- Carries the tail of a small self-propelled toy on tables and hard floors, rolling straight both ways at about 150 mm/s.
- Datum: the roller's axis, 4.35 mm above the floor.
- It turns in an ABS fork with a slot about 2.6 mm wide at the axis. The slot leaves 4.8 mm of room ahead of the axis and 5.7 mm above it.
- Each cheek has a 2.75 mm cross hole, reached from behind by a groove. The groove is 2.6 mm high. Its floor ramps from 2.4 mm from the middle plane at the mouth to 2 mm just before the hole, and each cheek may spring out 0.3 mm once.
- Load: 6.2 N upward from the floor when a child leans on the toy.
- No grease, no service; 300,000 a year.

Acetal runs dry on ABS, so roller and axle can be one moulding, with no pin to fit. The stubs are 2.5 mm thick in the 2.75 mm holes and span 4.6 mm. That is 0.3 mm more on each side than the groove's floor allows, so they spread the cheeks once and snap in. Each has about 1 mm of length in its hole, and 3.1 N on 2.5 × 1 mm is only 1.2 MPa.

The tread is 2 mm wide and 8.7 mm across. A hub 3.6 mm across and 2.3 mm wide stands just proud of it. The hub, not the tread, touches the cheeks, and it keeps the stubs evenly in both holes.

The tread's flanks curve up to a blunt ridge 0.3 mm wide at the middle, where the mould parts, so both halves release freely.

The part in OpenSCAD (millimetres):

```openscad
// Tail roller, centred on the origin. Its axis is z here, and lies level across the toy.

$fn = 96;

ROLLER_R = 4.35;
ROLLER_W = 2;
ROLLER_CROWN = 1.3;
ROLLER_RIDGE = 0.3;  // width of the flat on the ridge
ROLLER_HUB_D = 3.6;
ROLLER_HUB_W = 2.3;
STUB_D = 2.5;
STUB_L = 4.6;

module roller() {
    half = ROLLER_W / 2;
    flank = ROLLER_R - ROLLER_CROWN;

    // each shoulder is an arc that leaves the flank level and ends at the ridge
    drop = half - ROLLER_RIDGE / 2;
    arc_r = (ROLLER_CROWN * ROLLER_CROWN + drop * drop) / (2 * drop);
    arc_end = atan2(arc_r - drop, ROLLER_CROWN);
    steps = 24;
    shoulder = [for (i = [0 : steps])
        let (a = 90 + (arc_end - 90) * i / steps)
        [flank + arc_r * cos(a), half - arc_r + arc_r * sin(a)]];

    rotate_extrude()  // the tread comes to a blunt ridge
        polygon(concat(
            [[0, -half]],
            [for (p = shoulder) [p[0], -p[1]]],
            [for (i = [steps : -1 : 0]) shoulder[i]],
            [[0, half]]
        ));
    cylinder(d = ROLLER_HUB_D, h = ROLLER_HUB_W, center = true);  // keeps the stubs evenly in their holes
    cylinder(d = STUB_D, h = STUB_L, center = true);
}

roller();
```
